A quadcopter's canopy closes on a foam seal. At the front the seal lies on the deck; at the rear it lies on top of the hinge blocks, 33 mm higher. Along each side something has to carry it from one level to the other and close the wall below. Datum: deck top at mid-length; y rearward, z up.

- Seal: 3 mm wide; on the deck forward of y = −58, on the block from y = 75, where the block's upright face begins.
- Two frame cleats on the deck are in the way: 14 mm long and 8 mm high, centred at y = −30 and y = 41.5.
- Outboard is the flat side plate; 10.5 mm inboard of it stand the speed controllers.
- Load: the seal's squeeze only.
- Rain outside; the frame's fixed seams are bedded in silicone sealant. 240 a year, left and right.

Everything here lies in one upright plane, so a flat profile does the job and the same piece serves both sides. It is laser-cut from 3 mm ABS, which is waterproof, takes the light squeeze of the foam, and is just as thick as the seal is wide.

The top edge is the seal's path. It rises from the deck at y = −58 to 11 mm at y = −38, runs level to y = 49, and climbs to 33 mm at y = 75. The steeper ramp is atan(22/26) = 40°, so the seal meets no upright step.

Two notches in the lower edge, 14.2 mm long and 8.1 mm high, straddle the cleats with 0.1 mm to spare. The level stretch is 11 mm high for their sake: 2.9 mm of material stays over each notch. Silicone sealant under the lower edge, round the cleats and against the block's face holds the piece and closes these gaps to the rain.

CAD program (build123d, mm):

```python
"""Coaming. Stands on the deck's edge behind a side plate; x is the aircraft's y, y its height over the ground, with the deck's top at 268."""

from build123d import *

DECK_Z, DECK_T = 266, 2  # the front arms hang under the power deck, the rear ones stand on it
DECK_TOP = DECK_Z + DECK_T
BLOCK_NEAR, BLOCK_FAR = 14, 19  # from an arm's axis to the deck, and to the block's other face
BLOCK_H = BLOCK_NEAR + BLOCK_FAR
UPPER_Z = DECK_TOP + BLOCK_H
BLOCK_END_Y = 75
CLEAT_Y = (-33.5, 38)
CLEAT_SIZE = (10, 14, 8)
CLEAT_PITCH = 7
GASKET_W = 3
COAMING = [(-58, DECK_TOP), (-38, DECK_TOP + 11), (49, DECK_TOP + 11), (BLOCK_END_Y, UPPER_Z)]  # y, z: the canopy's seat climbs over the cleats to the rear blocks
SUBTRACT = Mode.SUBTRACT


def outline(points, radius=0):
    """A closed outline. A point's third number is the radius of that corner."""
    with BuildSketch() as sketch:
        Polygon(*[p[:2] for p in points], align=None)
        for p in points:
            if r := p[2] if len(p) > 2 else radius:
                fillet(sketch.vertices().sort_by_distance((*p[:2], 0))[0], r)
    return sketch.sketch


def sheet(shape, thickness):
    with BuildPart() as strip:
        extrude(shape, thickness, dir=(0, 0, 1))
    return strip.part


with BuildSketch() as shape:
    add(outline([*COAMING, (BLOCK_END_Y, DECK_TOP)]))
    with Locations(*[(y + CLEAT_PITCH / 2, DECK_TOP) for y in CLEAT_Y]):
        Rectangle(CLEAT_SIZE[1] + 0.2, 2 * CLEAT_SIZE[2] + 0.2, mode=SUBTRACT)

result = sheet(shape.sketch, GASKET_W)
```
